Halfway down each of two sloping tail panels, something must hold the skins to their section and pass their load to the spar. At 3 g that load is about 110 N. We need 100 a year.

Datum: leading edge, on the chord line. Between the skins the section is symmetrical, with a chord of 238 mm. It is 38 mm thick at 47 mm aft, and its rear flanks are flat, at 6° to the chord. A spar tube of 22 mm diameter passes at 55 mm aft. A 10 mm nose tube lies just inside the leading edge, centred 5 mm aft. One 3 mm servo lead passes at 76 aft and 4 up.

Control-surface frames stand on both sides, square to the slanting trailing edge. Their ends are 14.5 mm apart but lie 3.3° askew to this piece, which leaves it a straight strip 10.6 mm wide. The inside of the panel can become damp.

Plywood, 4 mm thick, is light, glues well to skins and spar, and fits the 10.6 mm strip with 6.6 mm to spare, about 3 mm on each side. The laser cuts the outline and all holes in one pass.

The damp rules out interior plywood. The rib needs birch plywood with waterproof glue, varnished on its faces and in its two open holes. The outer edge, the spar hole and the cradle stay bare for the glue.

The edge lies 0.15 mm inside the skins for the glue line. It stops at 92% of the chord, where the section would become too thin to be of use.

The spar hole is 22.2 mm, a slip fit for bonding. The nose is cut back to a shallow cradle of 10.2 mm diameter, so the nose tube can be laid in from the front after the rib is on the spar.

A 9 mm hole passes the servo lead, with nearly 6 mm of wood between it and the spar hole. A 16 mm hole at 110 mm aft saves a little weight. With 110 N to carry, the glued edges matter more than the web.

The part in CadQuery (millimetres):

```python
"""Tail rib."""

from math import cos, radians, sin, tan
import cadquery as cq

BOND = 0.15  # glue line under a skin
SLIP = 0.2  # play of a bonded tube in its hole
RIB_T = 4
NOSE_TUBES = {"Root": 18, "Taper": 16, "Panel": 12, "Tail": 10}
TAIL_FOIL = ([(0.024, 55), (0.09, 32), (0.24, 14), (0.4, 0)], 6)
TAIL_TOP = 35
TAIL_ROOT = 655
TAIL_TOP_CHORD = 220
TAIL_ROOT_CHORD = 256
TAIL_SPAR_D = 22
TAIL_SPAR_Y = 55
TAIL_WAY = (74, 4)
TAIL_WAY_D = 9
TAIL_RIB_X = 350
RIB_END = 0.92


def polar(r, angle):
    return cq.Vector(r * cos(radians(angle)), r * sin(radians(angle)))


def foil_half(foil, le, chord, out=0.0, end=1.0):
    """The upper half of a symmetric foil, closed along its chord."""
    chain, slope = foil
    at, angle = cq.Vector(le, 0), 90
    half = cq.Workplane("XY").moveTo(le - out, 0)
    for r, to in [*chain, (None, -slope)]:
        r = r * chord if r else ((le + chord - at.x) * tan(radians(slope)) - at.y) / (1 / cos(radians(slope)) - 1)
        centre = at - polar(r, angle + 90)
        mid, stop = (centre + polar(r + out, a + 90) for a in ((angle + to) / 2, to))
        half = half.threePointArc((mid.x, mid.y), (stop.x, stop.y))
        at, angle = centre + polar(r, to + 90), to
    tail = (1 - end) * chord * tan(radians(slope)) + out / cos(radians(slope))
    return half.lineTo(le + end * chord, tail).lineTo(le + end * chord, 0).close()


def tail_chord(x):
    return TAIL_TOP_CHORD + max(x - TAIL_TOP, 0) / (TAIL_ROOT - TAIL_TOP) * (TAIL_ROOT_CHORD - TAIL_TOP_CHORD)


nose_d = NOSE_TUBES["Tail"]
nose_y = nose_d / 2 + BOND

rib = (
    foil_half(TAIL_FOIL, 0, tail_chord(TAIL_RIB_X - RIB_T / 2), -BOND, RIB_END)
    .extrude(RIB_T)
    .mirror("XZ", union=True)
)

# The rib's nose is cut back to a cradle for the nose tube.
result = (
    rib.faces(">Z")
    .workplane(origin=(0, 0, 0))
    .pushPoints([(nose_y + nose_d / 4 - nose_d, 0)])
    .rect(2 * nose_d, 4 * nose_d)
    .cutThruAll()
    .pushPoints([(nose_y, 0)])
    .hole(nose_d + SLIP)
    .pushPoints([(TAIL_SPAR_Y, 0)])
    .hole(TAIL_SPAR_D + SLIP)
    .pushPoints([(TAIL_WAY[0] + 2, TAIL_WAY[1])])
    .hole(TAIL_WAY_D)
    .pushPoints([(110, 0)])
    .hole(16)
)
```
